A robot joint's drive has its circuit board at the rear, and this cover protects it and centres the end of a turning 11 mm cable tube through a plastic bearing with a 13 mm seat. Take the rim of the drive's rear shield as datum: a 100 mm spigot stands 3 mm behind it, the 98 mm board's back lies at 4.6 mm, and the board's parts need 7 mm more. Two sockets, together 60 mm wide, open to one side with their mouths 34 mm from the axis, and their plugs must go in with the cover on. M2.5 threads lie on a 107 mm circle at 30, 150 and 270°, with the plugs at 90°, beneath a 3 mm shield flange. Cables pass 16 mm behind the rim. The yearly need is 400.

The tube's bearing must run true to the shield's spigot, so the cover is a turned cup: a 100 mm bore fits the spigot, and the 13 mm seat is bored through the floor. 6061 is enough, as the cover carries no joint load.

Inside, the floor lies 12 mm behind the rim, just clear of the 11.6 mm that board and parts take. With a 1.5 mm floor the cover is 13.5 mm high and stays clear of the cables.

A 62 mm wide notch, cut from 23.5 mm off the axis outward, frees the sockets and their plugs. The cup is 104 mm outside with a 112 mm rim 4 mm thick. The screws bear on that rim, in flutes milled down the cup's side, which leave about 1 mm of wall behind the heads. That keeps the screws outside the board and the cover within the drive's own diameter.

The part in CadQuery (millimetres):

```python
"""Large drive cover, the plain one, without the journal or spout that cover_profile can add.
z = 0 is the drive's mounting face: the shield's rim lies at z = -62, the cover's back at z = -75.5, and the plugs are at +y."""

import cadquery as cq

CLEARANCE = 2.7  # ISO 273, M2.5
LEAD = 0.5  # lead-in chamfer
WALL = 2  # covers
SHIELD = 5
COVER_HEIGHT = 10.5
COVER_FLOOR = 1.5
COVER_PILOT = 3
COVER_SCREWS_FROM, COVER_BLEND = 30, 2.5
COVER_SEAT = 4.9  # the width of the flutes for the screws' heads
SOCKET_ROOM = 10.5  # the cover's notch, behind the mouth

d = 112  # rim and cover
cup_bore = 100
seat_d = 13
pins = 8  # of each Micro-Fit socket
mouth = 34  # of the sockets, from the axis
step = 9.5  # the step that the cover's screws lie in

shield_z = -60
board_z = shield_z - SHIELD
rear_z = board_z - COVER_HEIGHT
floor = rear_z + COVER_FLOOR
ledge, rim = rear_z + step, board_z + COVER_PILOT
cup = cup_bore + 2 * WALL
cover_circle = d - 5
socket_x = 1.5 * pins + 3
notch_width = 4 * socket_x + 2

cover = (
    cq.Workplane("XZ")
    .polyline([
        (seat_d / 2, rear_z),
        (cup / 2 - 2 * LEAD, rear_z),
        (cup / 2, rear_z + 2 * LEAD),
        (cup / 2, ledge),
        (d / 2, ledge),
        (d / 2, rim),
        (cup_bore / 2, rim),
        (cup_bore / 2, floor + COVER_BLEND),
        (cup_bore / 2 - COVER_BLEND, floor),
        (seat_d / 2, floor),
    ])
    .close()
    .revolve(360, (0, 0, 0), (0, 1, 0))
)

notch = (
    cq.Workplane("XY", origin=(0, mouth - SOCKET_ROOM, rear_z))
    .box(notch_width, d, COVER_HEIGHT + COVER_PILOT, centered=(True, False, False))
    .edges("|Z").edges("<Y").fillet(3.5)
)

flutes = (
    cq.Workplane("XY", origin=(0, 0, rear_z))
    .polarArray(d / 2 + 1.5, COVER_SCREWS_FROM, 360, 3)
    .slot2D(8 + COVER_SEAT, COVER_SEAT)
    .extrude(step)
)

screw_holes = (
    cq.Workplane("XY", origin=(0, 0, ledge - 0.5))
    .polarArray(cover_circle / 2, COVER_SCREWS_FROM, 360, 3)
    .circle(CLEARANCE / 2)
    .extrude(rim - ledge + 1)
)

result = cover.cut(notch).cut(flutes).cut(screw_holes)
```
